The front of a contactor must show whether it is on. Your part covers a window when the unit is off and uncovers a red surface when it is on.

Take the pivot as datum: a hole, 2.6 mm across, through the side of a post 2.4 mm thick. The window is straight in front, with its inner face 12.2 mm away. It is 2.6 mm high and reaches from 0.8 mm outside the post's face to 5.5 mm inwards. The side wall stands 2.1 mm outside the post's face. The red surface lies 7.2 mm in front of the pivot, with its outer edge in line with the post's face. The magnet's steel yoke starts 5.8 mm inwards of that face and reaches 10.4 mm in front of the pivot.

The drive is a slot, 2.6 mm wide, in a moving arm. It lies 9.5 mm above the pivot and 1.4 mm behind it, and moves 2.8 mm forwards. The arm is 1.4 mm thick and stands 0.4 mm outside the post's face; its slot is open at the bottom. An auxiliary switch hooks on with a 1 mm pin, 8.2 mm below the pivot and 0.5 mm in front, and needs at least 2 mm of movement. Loads are light. One per unit, 300,000 a year.

A rocker joins the three points in one moulding of green flame-retardant polyamide. It is 1.3 mm thick, to fit the 2.1 mm beside the wall, with a 2.4 mm pivot peg moulded on.

The drive pin, also 2.4 mm, starts 1.4 mm behind the pivot and ends 1.4 mm in front. The swing is therefore even about the middle: 2 × atan(1.4 / 9.5) = 16.8°.

The panel sits about 11 mm in front of the pivot, so it shifts 3.2 mm. It is 3.2 mm high to cover the 2.6 mm window, and must shift 2.9 mm to uncover it. At its tightest corner 0.2 mm is left, before play, and 0.3 mm of the rocker's body stays in view at the side; samples must decide. The panel turns inwards over the post to span the window's width. In the swing its back dips to 9.6 mm in front of the pivot, 0.8 mm behind the yoke's front. Its end passes the yoke's side with 0.3 mm to spare, but the rocker can slip 0.4 mm inwards. The peg's 0.2 mm of play also lets the panel, 8 mm beyond the post, lean in by up to 0.2 / 2.4 × 8 = 0.7 mm, so it can overlap the yoke by 0.4 + 0.7 - 0.3 = 0.8 mm. A square end could land there and jam. The drive pin would then hold the arm back, and the unit might not switch on fully; if the rocker bent instead, the window could show off while the unit is on. The back edge of the panel's inner end therefore has a bevel of 0.9 mm at 45°, which slides off the yoke's edge. The panel's front keeps its full length and still covers the window; its tip is 0.25 mm thick.

Opposite, an eye with a 1.2 mm hole takes the switch's pin. It moves 2.4 mm, but play may leave under 2 mm: to be tested.

The model, in build123d:

```python
"""Flag, a rocker drawn in its off position.

The origin is on the pivot's axis, at the rocker's inner face; X points up, Y to the front and Z inwards.
FRONT, WINDOW, AUX_Y, PIVOT_Z and FLAG_X are places in the whole unit.
"""

from build123d import *

FRONT = 58
SKIN = 1.5
DRAFT = 0.5
WINDOW = (-11.5, -11)
WINDOW_W = 6.4
WINDOW_H = 2.6
AUX_Y = -19.6
STROKE = 2.8
PIVOT_Z, PIVOT_D, LEVER, FLAG_X, FLAG_T = 44, 2.4, 9.5, -14.3, 1.3
MIDDLE = [(0, 0)]
CUT = Mode.SUBTRACT


def planes(places, z0, z1):
    return [Plane((x, y, z0), x_dir=(1, 0, 0), z_dir=(0, 0, z1 - z0)) for x, y in places]


def block(places, w, h, z0, z1, mode=Mode.ADD, r=0, draft=DRAFT):
    """A pad or pocket, w x h at z0, that narrows by the draft toward z1."""
    with BuildSketch(*planes(places, z0, z1)) as outline:
        RectangleRounded(w, h, r) if r else Rectangle(w, h)
    extrude(outline.sketch, abs(z1 - z0), taper=draft, mode=mode)


def peg(places, d, z0, z1, mode=Mode.ADD, draft=0):
    """A round boss or hole, d across at z0."""
    with BuildSketch(*planes(places, z0, z1)) as outline:
        Circle(d / 2)
    extrude(outline.sketch, abs(z1 - z0), taper=draft, mode=mode)


reach, drive, aux = FRONT - SKIN - 0.8 - PIVOT_Z, (LEVER, -STROKE / 2), (AUX_Y + 0.4 - WINDOW[1], 0.5)
with BuildPart() as flag:
    with BuildSketch():
        Circle(2.5)
        Polygon((0, -1.4), (LEVER, drive[1] - 0.6), (LEVER, drive[1] + 0.6), (0, 1.4), align=None)
        Polygon((0, 1.4), (aux[0], aux[1] + 1), (aux[0], aux[1] - 1), (0, -1.4), align=None)
        Rectangle(2.4, reach - 0.5, align=(Align.CENTER, Align.MIN))
        with Locations(drive):
            Circle(PIVOT_D / 2)
        with Locations(aux):  # eye for the pin of an auxiliary switch
            Circle(1.5)
            Circle(0.6, mode=CUT)
    extrude(amount=-FLAG_T)
    peg(MIDDLE, PIVOT_D, 0, 3)
    block([(0, reach - 0.6)], WINDOW_H + 0.6, 1.2, 0, -FLAG_T)
    block([(0, reach - 0.6)], WINDOW_H + 0.6, 1.2, 0, WINDOW[0] + WINDOW_W / 2 - FLAG_X)
    back, end, bevel = reach - 1.2, WINDOW[0] + WINDOW_W / 2 - FLAG_X, 0.9
    with BuildSketch(Plane.YZ):  # bevel that slides the panel's end past the yoke
        Polygon((back - 0.1, end - bevel - 0.1), (back + bevel + 0.1, end + 0.1), (back - 0.1, end + 0.1), align=None)
    extrude(amount=2, both=True, mode=CUT)

result = flag.part
```
